This is the fixed half of a drone's folding leg joint. The datum is the leg's pivot, with x pointing outboard.

The flat underside of the hub is 43 mm above the pivot. Four M3 screws go up into it at x = 16 and 32 mm, 9.5 mm either side of centre. An arm hinge sweeps past from x = 37 mm, so stay inside that. The leg ends in a fork with a 12.2 mm gap, whose flat floor lies 10 mm below the pivot, square to the leg. It turns on a 4 mm shoulder screw. An M4 thumb screw crosses the fork 15 mm above the pivot, on the leg's line.

The leg must stand firm at 25 degrees outward for flight and at plumb for packing. A hard landing pushes up with 85 N at the skid, 114 mm outboard of the pivot. We make 300 a year and use them outdoors.

A landing turns the leg outward with 85 N x 114 mm = 9.7 N m. I want solid metal to take that, and the thumb screw only to stop the leg swinging. So the bottom of a 12 mm web has two facets, each 10 mm from the pivot and 25 degrees apart, and the fork's floor lands flat on one or the other. The outer facet bears up to 8.6 mm from the pivot's line, which makes about 1,130 N.

Two 4.2 mm holes, 15 mm from the pivot, take the thumb screw in either position, with 2.3 mm of metal between them.

The web widens upward to a flange 3 mm thick and 27 mm wide that carries the four screws. Its outer edge, at x = 36 mm, is the fulcrum, so each inner screw pulls about 160 N. A window lightens the web. The bracket is milled from 6061-T6 plate, with facets and cross holes cut in one set-up so that they agree.

The model, in build123d:

```python
"""Leg bracket. A braced post. The two facets under its pivot stop the leg splayed and plumb, and the lock screw has a hole for each."""

import math
from build123d import *

CLEAR = {2: 2.4, 2.5: 2.9, 3: 3.4, 4: 4.2}
CORNER = 3.2  # inside corners, for a 6 mm cutter
HUB_Z = 303
BASE_SCREW_R, BASE_SCREW_Y = (98, 114), 9.5
EARS_NOTCH_R = 118
PIVOT_D = 4
PIVOT_PLAY = 0.05
LEG_X, LEG_Z, LEG_SPLAY = 82, 260, 25
BRACKET_T, BRACKET_TOP, BRACKET_NOSE, BRACKET_BACK, BRACKET_HEEL = 12, HUB_Z - LEG_Z, 10, -14, 10
BRACKET_FLANGE = (-18, EARS_NOTCH_R - LEG_X, 27, 3)  # from, to, width, thickness
BRACKET_WINDOW = [(6, 35), (26, 35), (9, 4)]
LEG_LOCK = 15  # above the pivot
DOWN = (0, 0, -1)
ON_FLOOR = (Align.CENTER, Align.CENTER, Align.MIN)


def polar(radius, angle):
    return radius * math.cos(math.radians(angle)), radius * math.sin(math.radians(angle))


def rotated(point, angle):
    c, s = polar(1, angle)
    return point[0] * c - point[1] * s, point[0] * s + point[1] * c


def level(points, z):
    return [(x, y, z) for x, y in points]


def nearest(items, *points):
    return [items.sort_by_distance((*point, 0)[:3])[0] for point in points]


def drill(places, way, diameter, depth, lead_in=0):
    """Holes in the part being built, from each place along way."""
    with Locations(*[Plane(origin=place, z_dir=way) for place in places]):
        Cylinder(diameter / 2, depth, align=ON_FLOOR, mode=Mode.SUBTRACT)
        if lead_in:
            Cone(diameter / 2 + lead_in, diameter / 2, lead_in, align=ON_FLOOR, mode=Mode.SUBTRACT)


BRACKET_HOLES = [(r - LEG_X, y) for r in BASE_SCREW_R for y in (-BASE_SCREW_Y, BASE_SCREW_Y)]
BRACKET_LOCKS = [rotated((0, LEG_LOCK), angle) for angle in (0, LEG_SPLAY)]

back, front, width, thickness = BRACKET_FLANGE
nose = (BRACKET_NOSE * math.tan(math.radians(LEG_SPLAY / 2)), -BRACKET_NOSE)
heel = rotated((BRACKET_HEEL, -BRACKET_NOSE), LEG_SPLAY)
with BuildPart() as bracket:
    with BuildSketch(Plane.XZ) as side:
        Polygon((BRACKET_BACK, BRACKET_TOP), (BRACKET_BACK, -BRACKET_NOSE), nose, heel, (front, BRACKET_TOP - thickness),
                (front, BRACKET_TOP), align=None)
        fillet(nearest(side.vertices(), nose), BRACKET_NOSE)
        fillet(nearest(side.vertices(), heel, (BRACKET_BACK, -BRACKET_NOSE)), 4)
        with Locations((back, BRACKET_TOP)):
            Rectangle(front - back, thickness, align=(Align.MIN, Align.MAX))
        fillet(nearest(side.vertices(), (BRACKET_BACK, BRACKET_TOP - thickness)), CORNER)
    extrude(amount=BRACKET_T / 2, both=True)
    with BuildSketch(Plane.XZ) as window:
        Polygon(*BRACKET_WINDOW, align=None)
        fillet(window.vertices(), CORNER)
    extrude(amount=BRACKET_T / 2, both=True, mode=Mode.SUBTRACT)
    with Locations((back, 0, BRACKET_TOP)):
        Box(front - back, width, thickness, align=(Align.MIN, Align.CENTER, Align.MAX))
    drill([(0, BRACKET_T / 2, 0)], (0, -1, 0), PIVOT_D + PIVOT_PLAY, BRACKET_T)
    drill([(x, BRACKET_T / 2, z) for x, z in BRACKET_LOCKS], (0, -1, 0), CLEAR[4], BRACKET_T)
    drill(level(BRACKET_HOLES, BRACKET_TOP), DOWN, CLEAR[3], thickness)

result = bracket.part
```
